This part, needed 20,000 times a year, steers a tape's leader block from cartridge to take-up reel and stops it at both ends against up to 33 N. In (x,y) from the drive's centre line and the canister's end wall, with z from 3 mm below its floor, a 4 mm upright pin goes from (-46,300.9) round corners near (-67.5,226.5), (-26,169) and (18,175) to the reel's axis (24,247), where it must be centred within 0.1 mm, pulled by a link that slides at z 85.7; the block's 4.4 mm stud, 12 mm from the pin and up to z 83.2, trails it, but starts at (-51.3,311.7) and must circle freely at the reel. M3 pillars end at z 81.6 at (±52,171), (±66,303), (-27,276), (-36,234), an arm pivots on an M3 screw in a heat-set insert, which needs a 4 mm hole, at (-12,226), its gear motor hangs from z 83.5 at (-13.2,259.2), and a 3 mm rod and a 2 mm screw end stand at (-11.3,206.6) and (-23.7,222.4).

A curved slot with a second guide below it is costly to machine but free in a mould. PBT-GF30 is stiff and lets the steel link slide.

The plate is 2.2 mm thick with its top at z 85.7. A slot 4.7 mm wide leads the pin, and its ends are the stops: 33 N on 4 x 2.2 mm is under 4 MPa. Over the last 5 mm it narrows to 4.1 mm, which centres the pin within 0.05 mm in the plate. The 3.1 mm hole on the rod and the 3.4 mm screw holes would let the plate itself lie another 0.1 mm off at the reel, so a jig holds the slot's end within 0.05 mm of the reel's axis while the pillar screws are tightened. Together that keeps the pin within 0.1 mm of the axis; with a 4.2 mm end and no jig it could stand 0.2 mm off. The rod's hole lets the jig move the plate only 0.05 mm toward the rod or away from it, so the mould is corrected after its first samples until the slot's end lies over the axis with the rod midway in its hole.

Ribs 1.9 mm deep under the slot form a 4.9 mm groove for the stud, so the block has a known direction on its way to the reel. At the start the groove bends aside and holds the block turned away. Round the reel's axis the ribs are cut back to a radius of 14.75 mm; the stud sweeps 14.2.

The pillar screws sink into counterbores, with their heads just below the surface, because the link slides over it.

The part in CadQuery (millimetres):

```python
"""Track plate. The threader pin runs in the slot, whose ends stop it; its last stretch narrows and centres the pin over the reel, where a jig holds the plate while it is screwed down.
The leader block's stud follows between the ribs, which end short of the reel's axis."""

from math import atan2, cos, degrees, radians, sin, tan
import cadquery as cq

WALL = 2.2
M3 = 3.0
M3_CLEAR = 3.4
M2_CLEAR = 2.4


def polar(r, angle, about=(0, 0)):
    return about[0] + r * cos(radians(angle)), about[1] + r * sin(radians(angle))


def bearing_of(a, b):
    return degrees(atan2(b[1] - a[1], b[0] - a[0]))


DRIVE_REAR = 165
DECK_REAR = DRIVE_REAR - 2.5
PIN = 4
MODULE = 0.8
GEAR_TEETH = 66
PINION_TEETH = 17
MESH = MODULE * (GEAR_TEETH + PINION_TEETH) / 2
TAKE_UP = (24, 247)
GEARBOX_BOLTS = 6.5
CARRIAGE_AT = (-17.5, 214.5)
HEAD_TURN = 38
CARRIAGE_HALF = 10


def by_carriage(u, v):
    """A place in x and y, by u and v from the middle between the rod and the screw end; v points to the screw end, u square to it."""
    return polar(v, HEAD_TURN + 90, polar(u, HEAD_TURN, CARRIAGE_AT))


GUIDE_ROD, LEAD_SCREW = by_carriage(0, -CARRIAGE_HALF), by_carriage(0, CARRIAGE_HALF)
TRACK_Z = 83.5
RIB_Z = 81.6
PILLARS = [(-52, 171), (52, 171), (-66, 303), (66, 303), (-27, 276), (-36, 234)]
ARM_AT = (-12, 226)
PINION_BEARING = 92
TRACK_W = 4.7
GROOVE_W = 4.9
STUD = 12
KNEE = (-44.8, 305)
TRACK_BENDS, TRACK_TOP, TRACK_SEAT = [(-67.5, 226.5, 42), (-26, 169, 27), (18, 175, 27)], TRACK_Z + WALL, TRACK_Z - 0.3
TAPER, POCKET = 5, PIN + 0.1
HOME = polar(4.3, bearing_of(KNEE, TRACK_BENDS[0]), KNEE)
TRACK = [HOME, *TRACK_BENDS, TAKE_UP]
PARKING = [polar(6, 164, polar(6, 114, KNEE)), (*polar(6, 114, KNEE), 8), (*KNEE, 2.6)]  # swings the block off the pin on the tape's end, in the cartridge
THREADER_MOTOR, GATE_TURN = polar(MESH, PINION_BEARING, ARM_AT), bearing_of(TAKE_UP, TRACK_BENDS[-1])
THREADER_SCREWS = [polar(GEARBOX_BOLTS, a, THREADER_MOTOR) for a in (90, 270)]


def level(z):
    return cq.Workplane("XY", origin=(0, 0, z))


def discs(z, d, points):
    return level(z).pushPoints(points).circle(d / 2)


def band(z, points, width, r=0, ends=False):
    """A strip of even width along a line, with bends of radius r unless a point has its own; ends: rounded off."""
    at = [cq.Vector(*p[:2]) for p in points]
    stops = [at[0]]
    for k in range(1, len(at) - 1):
        back, on = (at[k - 1] - at[k]).normalized(), (at[k + 1] - at[k]).normalized()
        reach = (*points[k], r)[2] / tan(back.getAngle(on) / 2)
        stops += [at[k] + back * reach, at[k] + on * reach]
    stops.append(at[-1])

    # out along one side of the line, back along the other
    legs = list(zip(stops[::2], stops[1::2]))
    sides = []
    for a, b in legs + [(b, a) for a, b in reversed(legs)]:
        aside = (b - a).normalized().cross(cq.Vector(0, 0, 1)) * (width / 2)
        sides.append((a + aside, b + aside))

    sketch = level(z).moveTo(sides[0][0].x, sides[0][0].y)
    for k, (_, b) in enumerate(sides):
        sketch = sketch.lineTo(b.x, b.y)
        following = sides[(k + 1) % len(sides)][0]
        if k in (len(legs) - 1, len(sides) - 1) and not ends:
            sketch = sketch.lineTo(following.x, following.y)
        else:
            sketch = sketch.tangentArcPoint(following, relative=False)
    return sketch.close()


rib, wide, play = TRACK_Z - RIB_Z, GROOVE_W + 3.6, (TRACK_W - PIN) / 2 - 0.15
slot = [polar(play, bearing_of(*TRACK[:2]), HOME), *TRACK_BENDS, polar(TAPER, GATE_TURN, TAKE_UP)]

plate = (
    level(TRACK_Z)
    .polyline([(-72, DECK_REAR + 1), (72, DECK_REAR + 1), (72, 309), (-30, 309), (-42, 318), (-72, 318)])
    .close()
    .extrude(WALL)
    .edges("|Z")
    .fillet(3)
)

plate = plate.union(band(TRACK_Z, TRACK, wide).extrude(-rib))
for a, b in zip(PARKING, [*PARKING[1:], polar(1, bearing_of(*TRACK[:2]), HOME)]):
    plate = plate.union(band(TRACK_Z, [a, b], wide, ends=True).extrude(-rib))
plate = plate.cut(discs(TRACK_Z, 2 * STUD + PIN + 1.5, [TAKE_UP]).extrude(-rib))

plate = (
    plate
    .union(band(TRACK_Z, [(-70, 295), (-70, 245)], 1.6).extrude(-rib))
    .union(band(TRACK_Z, [(70, 295), (70, DECK_REAR + 3), (20, DECK_REAR + 3)], 1.6, 3).extrude(-rib))
    .union(discs(TRACK_Z, 10, PILLARS).extrude(-rib))
    .union(discs(TRACK_Z, 8, [ARM_AT]).extrude(-rib))
)

gate = cq.Plane(origin=(*TAKE_UP, TRACK_Z), xDir=(*polar(1, GATE_TURN), 0), normal=(0, 0, 1))
neck = (
    cq.Workplane(gate)
    .polyline([(0, -POCKET / 2), (TAPER, -TRACK_W / 2), (TAPER, TRACK_W / 2), (0, POCKET / 2)])
    .close()
    .extrude(WALL)
)

plate = (
    plate
    .cut(band(TRACK_Z, [*PARKING, *slot[1:]], GROOVE_W, ends=True).extrude(-rib))
    .cut(band(TRACK_Z, slot, TRACK_W, ends=True).extrude(WALL))
    .cut(neck.union(discs(TRACK_Z, POCKET, [TAKE_UP]).extrude(WALL)))
    .cut(discs(TRACK_SEAT, 6.2, PILLARS).extrude(TRACK_TOP - TRACK_SEAT))
)
for d, places in ((M3_CLEAR, PILLARS), (M2_CLEAR, THREADER_SCREWS), (4.5, [THREADER_MOTOR]), (M3 + 1, [ARM_AT]), (3.1, [GUIDE_ROD]), (2.2, [LEAD_SCREW])):
    plate = plate.cut(discs(RIB_Z, d, places).extrude(TRACK_TOP - RIB_Z))

result = plate
```
